Needed: 4,000 a year of the seat between a drone's corner motor and its frame. The datum is the motor's axis at the seat's underside; x and y point to the outer sides.

- Above: a motor 30 mm across at its foot, held from below by four M3 screws on a 19 mm circle, with 9 mm free in the centre.
- Below: an arm 5 mm thick along the 45 degree line, with M3 threads 9.5 mm either side of the axis. Its small central tab rises 1.5 mm.
- Two 2 mm braces on edge, with mid-planes at x = 16.5 and y = 16.5. Each has upright tabs from -22 to -16 and from 2 to 9 along its length, 3 mm tall.
- The outer arm screw also clamps the braces down.
- Loads: 45 N of thrust upward and 0.64 N m about the axis.
- The motor must sit flat. Outdoor use.

This is a flat joint plate with holes in one direction, so it is laser-cut from 7075-T6, then chamfered, countersunk and, as this alloy corrodes outdoors, anodised.

The arm screws lie under the motor's foot and must finish flush. Their 6.8 mm countersinks are 1.8 mm deep, and 3 mm of plate leaves 1.2 mm below them; a 2 mm plate would leave almost nothing. The motor screws sit 45 degrees off the arm's line, which keeps their heads about 1.4 mm clear of its flanks.

The outline follows the two braces as an L with a filled corner. It ends 20 mm from the axis, so a 2.4 mm rim outside the slots keeps the braces in. The slots have relieved corners and chamfered mouths underneath, so that the pad drops over four tabs at once. Two triangular windows take out metal between the motor and the ends of the L.

CAD program (build123d, mm):

```python
"""Corner pad."""

import math
from build123d import *

SHEET, PAD, ARM = 2, 3, 5  # thickness of fuselage plates and braces, of the motor pads and of the arms
PLAY, SHEET_PLAY = 0.15, 0.2  # of a tab in its slot: between cut edges, and across a sheet, whose thickness varies
RELIEF, FINE_RELIEF = 0.8, 0.3  # radius of the corner reliefs at tabs and arm slots, and in the narrow slots for the braces
LEAD_IN, LEAD_IN_R = 0.4, 1  # chamfer round the mouth of a slot, and its corner radius
WINDOW_R = 1.1  # corners of small windows
M3_HOLE = 3.2
SPAN = 168  # from the middle to a motor, along and across
BRACE = 184.5  # from the middle to the mid-plane of a brace
BRACE_OUT = BRACE + SHEET / 2
PAD_EDGE = BRACE_OUT + 2.5 - SPAN  # a rim outside the slots keeps the braces in
PAD_TABS = [(146, 152), (170, 177)]  # along a brace, into the corner pad
PAD_SCREW = 9.5  # each side of the motor's axis, along the arm
COUNTERSINK = 6.8  # for ISO 10642 M3
SHAFT_HOLE = 9  # in a pad; it also takes the arm's locating tab
MOTOR_PCD = 19  # four M3, the standard face of this size


def bends(points, radii):
    """For each corner of a chain of points: where its rounding begins, its middle and where it ends."""
    for k, (here, radius) in enumerate(zip(points, radii)):
        if not radius:
            yield here, None, here
            continue
        back, on = (points[k - 1] - here).normalized(), (points[(k + 1) % len(points)] - here).normalized()
        half = math.radians(back.get_angle(on)) / 2
        leg = radius / math.tan(half)
        yield here + back * leg, here + (back + on).normalized() * (radius / math.sin(half) - radius), here + on * leg


def outline(corners):
    """A flat face through corners (x, y), rounded where a radius follows."""
    arcs = list(bends([Vector(*c[:2]) for c in corners], [c[2] if len(c) > 2 else 0 for c in corners]))
    edges = []
    for (start, middle, end), following in zip(arcs, arcs[1:] + arcs[:1]):
        if middle is not None:
            edges.append(Edge.make_three_point_arc(start, middle, end))
        edges.append(Edge.make_line(end, following[0]))
    return Face(Wire(edges))


def dogbone(x, y, way_x, way_y, relief=RELIEF):
    """Centre of the relief of an inside corner that opens toward (way_x, way_y)."""
    return x + way_x * 0.7 * relief, y + way_y * 0.7 * relief


def tab_slot(length, thickness, depth):
    """The room for a tab, from its mouth at z = 0 upward, with a relief in each corner and a lead-in."""
    long, wide, relief = length + PLAY, thickness + SHEET_PLAY, RELIEF if thickness == ARM else FINE_RELIEF
    with BuildPart() as slot:
        with BuildSketch():
            RectangleRounded(long + 2 * LEAD_IN, wide + 2 * LEAD_IN, LEAD_IN_R)
        extrude(amount=LEAD_IN, both=True)
        chamfer(slot.edges().group_by(Axis.Z)[-1], LEAD_IN)
        with BuildSketch():
            Rectangle(long, wide)
            with Locations(*[dogbone(i * long / 2, j * wide / 2, -i, -j, relief) for i, j in square(2)]):
                Circle(relief)
        extrude(amount=depth)
    return slot.part


def slot_at(turn, reach, thickness, across=0):
    """Place, length and thickness of a tab that spans this reach along a heading."""
    start, end = reach
    return Rot(0, 0, turn) * Pos((start + end) / 2, across), end - start, thickness


def square(pitch, y=0):
    return [(i * pitch / 2, y + j * pitch / 2) for i in (1, -1) for j in (1, -1)]


CORNER_PAD_SLOTS = [slot_at(turn, (start - SPAN, end - SPAN), SHEET, side * (BRACE - SPAN)) for start, end in PAD_TABS for turn, side in ((0, 1), (90, -1))]


def pad(plan, arm_angle, slots):
    """A motor pad about the motor's axis, with the holes for the motor and for its two screws into the arm."""
    with BuildPart() as plate:
        extrude(plan, amount=PAD, dir=(0, 0, 1))
        with Locations((0, 0, PAD)):
            Hole(SHAFT_HOLE / 2)
            with PolarLocations(MOTOR_PCD / 2, 4, arm_angle + 45):
                Hole(M3_HOLE / 2)
            with PolarLocations(PAD_SCREW, 2, arm_angle):
                CounterSinkHole(M3_HOLE / 2, COUNTERSINK / 2, counter_sink_angle=90)
        for place, length, thickness in slots:
            add(place * tab_slot(length, thickness, PAD), mode=Mode.SUBTRACT)
    return plate.part


window = [(13, -13.6, WINDOW_R), (-3, -13.6, WINDOW_R), (13, -22.5, WINDOW_R)]
with BuildSketch() as plan:
    add(outline([(PAD_EDGE, PAD_EDGE, 2), (-31, PAD_EDGE, 1.5), (-12, -12, 6), (PAD_EDGE, -31, 1.5)]))
    add(outline(window), mode=Mode.SUBTRACT)
    add(outline([(y, x, r) for x, y, r in window]), mode=Mode.SUBTRACT)

result = pad(plan.sketch, 45, CORNER_PAD_SLOTS)
```
